A robot's upper body stands on four upright steel bars. We need the piece that joins their lower ends to the deck.

From the column's axis, the bars are 16 mm thick and stand at (±52, 0) and (0, ±50). They are to be joined permanently. The deck below is an 8 mm steel plate with M8 threads at (±58, ±48), and the column must come off it as a unit. The deck has a 50 mm hole on the axis, which has to stay open.

When a guest leans on the shoulders while both arms are stretched out, the foot sees 68 N m fore and aft; the weight on it is about 21 kg. Indoors, hidden under covers. 12 a year.

The bars are steel and have to be joined for good, so the foot is a weldable plate: S235, 6 mm, cut by laser and painted with the welded column.

It measures 150 x 130 mm with 10 mm corners. Four 9 mm holes take the M8 screws, outside the bars, where a key can reach them. The 56 mm hole in the middle clears the deck's by 3 mm and still leaves 14 mm of plate inside the front and rear bars for the weld.

Under 68 N m, one of those bars pulls up with 68 / 0.1 = 680 N, midway between two screws 116 mm apart. That bends the plate with 680 x 116 / 4 = 19.7 N m. Beside the hole the strip is 37 mm wide, so the stress is 19,700 / 222 = 89 MPa, against a yield of 235.

CAD program (FreeCAD, mm):

```python
"""Column foot."""

import FreeCAD as App
import Part
from FreeCAD import Vector

CLEARANCE = {2: 2.4, 2.2: 2.6, 2.5: 2.9, 2.9: 3.4, 3: 3.4, 4: 4.5, 5: 5.5, 6: 6.6, 8: 9}
COLUMN_FOOT, FOOT_PLATE, FOOT_HOLES = (150, 130), 6, [(x, y) for x in (-58, 58) for y in (-48, 48)]


def pierce(plate, holes):
    return plate.cut([Part.makeCylinder(d / 2, FOOT_PLATE, Vector(x, y, 0)) for x, y, d in holes])


def make_column_foot():
    length, width = COLUMN_FOOT
    plate = Part.makeBox(length, width, FOOT_PLATE, Vector(-length / 2, -width / 2, 0))
    corners = [
        e
        for e in plate.Edges
        if abs(e.Vertexes[0].X - e.Vertexes[1].X) < 1e-6 and abs(e.Vertexes[0].Y - e.Vertexes[1].Y) < 1e-6
    ]
    plate = plate.makeFillet(10, corners)
    return pierce(plate, [(0, 0, 56), *((x, y, CLEARANCE[8]) for x, y in FOOT_HOLES)])


result = make_column_foot()
Part.show(result)
```
